A servo drive tilts an aircraft cabin through a 160:1 reducer. One rotating part has to join magnet ring, brake and reducer input. Distances run from the reducer's input face, positive away from the reducer.

- Reducer input: 72 mm outside diameter, six M4 threads on a 62 mm circle. Its fixed housing lies at −8 mm.
- Magnet ring: 76 mm bore, 88 mm outside, 32 mm long, to lie from −1 to 31 mm.
- A fixed wall at 39 to 45 mm has a 25 mm hole.
- Brake hub: 19 mm bore, from 49 to 63 mm, driven by a 6 × 6 × 12 mm key centred at 56 mm.
- A separate 7.94 mm rod runs along the axis at another speed.
- Torque 9 N m from the motor and 12 N m from the brake, up to 1,600 rpm. Low inertia helps.
- 50 a year, in a closed case.

Three fits on one axis call for a turned piece. I choose 7075-T6: light enough for quick reversals, and strong enough at the key.

A 4 mm deep rim, bored 72.03 mm, centres it on the reducer. Six M4 screws clamp a 10 mm floor from inside the drum. The magnets are glued on a 75.96 mm seat and stop against an 82 mm lip. Behind that seat the drum is milled out 23 mm deep, which leaves a 2.5 mm wall and gives room for the screws' heads.

The brake's end is 18.98 mm across and passes the fixed wall with 3 mm all round. With its 9 mm bore, 12 N m makes 9 MPa of shear in the full section. It is higher at the key seat, which leaves 1.5 mm of wall over the bore. The key's straight flank is 6 mm long and sits 3 mm deep at its side, and bears 1,263 N, or 70 MPa. The bore clears the rod by 0.5 mm all round.

The part in FreeCAD (millimetres):

```python
"""Drive shaft. The reducer's input face lies at z = -51, and +z points toward the reducer, against the brief's distances."""

import math
import FreeCAD as App
import Part
from FreeCAD import Vector

CLEAR = {3: 3.4, 4: 4.5, 5: 5.5, 6: 6.6, 8: 9.0, 10: 11.0, 12: 13.5}  # ISO 273 medium
KEY_GRIP = 0.03  # a P9 key seat
GEAR_IN = -51
GEAR_IN_D = 72
GEAR_IN_PCD = 62
SERVO_BORE = 76
SERVO_STACK = 30
SERVO_LOW = -82
BRAKE_BORE = 19
SERVO_KEY, SERVO_KEY_L, SERVO_KEY_SINK, SERVO_KEY_Z, SERVO_END, SERVO_WAY = 6, 12, 3.5, -107, -115, 9


def polar(r, angle):
    return r * math.cos(math.radians(angle)), r * math.sin(math.radians(angle))


def circle_of(pcd, count, start=0):
    return [polar(pcd / 2, start + 360 * k / count) for k in range(count)]


def at_height(points, z):
    return [Vector(x, y, z) for x, y in points]


def broken(corners):
    """An outline (r, z) in which a corner given as (r, z, c) is chamfered by c."""
    places = [Vector(corner[0], 0, corner[1]) for corner in corners]
    outline = []
    for k, corner in enumerate(corners):
        here = places[k]
        if len(corner) == 3:
            for other in (places[k - 1], places[(k + 1) % len(places)]):
                outline.append(here + (other - here).normalize() * corner[2])
        else:
            outline.append(here)
    return outline


def turn(corners):
    """Revolves an outline about z."""
    outline = broken(corners)
    section = Part.Face(Part.makePolygon(outline + outline[:1]))
    return section.revolve(Vector(0, 0, 0), Vector(0, 0, 1), 360)


def drill(d, depth, places):
    """A hole down from each of the places."""
    return [Part.makeCylinder(d / 2, depth, place, Vector(0, 0, -1)) for place in places]


def key_seat(length, width, depth):
    """A slot along z, centred on the origin and extruded along +x."""
    r, h = width / 2, (length - width) / 2
    seat = Part.Wire([
        Part.LineSegment(Vector(0, r, -h), Vector(0, r, h)).toShape(),
        Part.Arc(Vector(0, r, h), Vector(0, 0, h + r), Vector(0, -r, h)).toShape(),
        Part.LineSegment(Vector(0, -r, h), Vector(0, -r, -h)).toShape(),
        Part.Arc(Vector(0, -r, -h), Vector(0, 0, -h - r), Vector(0, r, -h)).toShape(),
    ])
    return Part.Face(seat).extrude(Vector(depth, 0, 0))


DRUM_LOW, DRUM_LIP, INPUT_GRIP, INPUT_HOLES = SERVO_LOW - 2, SERVO_LOW + SERVO_STACK + 2, 10, circle_of(GEAR_IN_PCD, 6)
DRUM_ROOM, DRUM_HUB = 71, 28
DRUM = [(SERVO_WAY / 2, SERVO_END), (BRAKE_BORE / 2 - 0.01, SERVO_END, 1), (BRAKE_BORE / 2 - 0.01, DRUM_LOW), (SERVO_BORE / 2 - 0.02, DRUM_LOW, 0.8), (SERVO_BORE / 2 - 0.02, DRUM_LIP), (SERVO_BORE / 2 + 3, DRUM_LIP),
        (SERVO_BORE / 2 + 3, GEAR_IN + 4, 0.5), (GEAR_IN_D / 2 + 0.015, GEAR_IN + 4, 0.5), (GEAR_IN_D / 2 + 0.015, GEAR_IN), (SERVO_WAY / 2, GEAR_IN)]

shaft = turn(DRUM)

room_height = GEAR_IN - INPUT_GRIP - DRUM_LOW
room = Part.makeCylinder(DRUM_ROOM / 2, room_height, Vector(0, 0, DRUM_LOW))
room = room.cut(Part.makeCylinder(DRUM_HUB / 2, room_height, Vector(0, 0, DRUM_LOW)))
shaft = shaft.cut(room)

for hole in drill(CLEAR[4], INPUT_GRIP, at_height(INPUT_HOLES, GEAR_IN)):
    shaft = shaft.cut(hole)

seat = key_seat(SERVO_KEY_L - KEY_GRIP, SERVO_KEY - KEY_GRIP, SERVO_KEY)
shaft = shaft.cut(seat.translated(Vector(BRAKE_BORE / 2 - SERVO_KEY_SINK, 0, SERVO_KEY_Z)))

result = shaft.removeSplitter()
Part.show(result)
```
